Hold the pilot's camera at the nose of a racing drone. The datum is the top of the main board, right under the camera's middle; -y points forward.

The camera is 19 mm wide, 19 mm high and 10 mm long, weighs 6 g, and has one M2 thread in the middle of each side. Its centre must lie 5.5 mm above the board, so its lower part hangs in an opening of the board, 20 mm wide and 12 mm long. The lens looks forward and needs a free view. A lead leaves from the back, near the top.

Two M2 nuts in the board, at x = ±15.5 and y = 7, are free for this part. The camera must come out upward while this part stays in place.

A hard knock means about 5 g, or 0.3 N from the camera. Make 2,000 a year.

With only 0.3 N to hold, stiffness and quick removal matter more than strength. The bracket is moulded in PA6-GF30.

Two ears stand beside the camera, 19.1 mm apart and 1.8 mm thick at the root, and rise to 9 mm. Each has a slot open at the top, 2.2 mm wide at its floor, for the camera's M2 side screw. Loosen both screws and the camera lifts out. The open slots also draw straight from the mould, where closed holes would need slides.

The 2 mm foot is U-shaped and open to the front, so the camera can hang through into the board's opening. A cross bar, 3.5 mm wide, ties the two sides together 1.5 mm behind the camera. It also offers a back face for the gate, away from every seat.

The foot reaches out to two 2.4 mm holes over the board's nuts.

The model, in CadQuery:

```python
"""Camera bracket. Two ears with open slots: the side screws clamp the pilot camera. Its origin lies under the camera's middle."""

import cadquery as cq

FRAME_TOP = 38
M2_CLEAR = 2.4
PILOT_Z = 43.5
PILOT_Y = -83
FOOT_T = 2  # feet of the brackets
PILOT_W, PILOT_L, BRACKET_SCREW, EAR_T = 19, 10, (15.5, -76), 1.8  # 19 mm micro camera


def both(points):
    """Points of the left side, and their mirror images."""
    return [(side * p[0], *p[1:]) for p in points for side in (-1, 1)]


inside, axis = PILOT_W / 2 + 0.05, PILOT_Z - FRAME_TOP
x, y = BRACKET_SCREW[0], BRACKET_SCREW[1] - PILOT_Y

foot = (
    cq.Workplane("XY")
    .polyline([(-x - 3, y + 3), (-x - 3, y - 3), (-inside - EAR_T, -3.5), (inside + EAR_T, -3.5), (x + 3, y - 3), (x + 3, y + 3)])
    .close()
    .extrude(FOOT_T)
    .edges("|Z")
    .filter(lambda e: 0 < e.Center().y < y)
    .fillet(2)
    .edges("|Z and >Y")
    .fillet(2.9)
)
opening = cq.Workplane("XY").center(0, PILOT_L / 2 + 1.5 - 10).rect(2 * inside, 20).extrude(FOOT_T)
screws = cq.Workplane("XY").pushPoints(both([(x, y)])).circle(M2_CLEAR / 2).extrude(FOOT_T)

ears = (
    cq.Workplane("XY")
    .workplane(offset=FOOT_T)
    .pushPoints(both([(inside + EAR_T / 2, 2)]))
    .rect(EAR_T, 11)
    .extrude(axis + 3.5 - FOOT_T, taper=0.5)
)
slots = (
    cq.Workplane("YZ")
    .workplane(offset=-x)
    .polyline([(-1.2, axis + 4), (-1.1, axis - 1.1), (1.1, axis - 1.1), (1.2, axis + 4)])
    .close()
    .extrude(2 * x)
    .edges("|X and <Z")
    .fillet(1)
)

result = foot.cut(opening).cut(screws).union(ears).cut(slots)
```
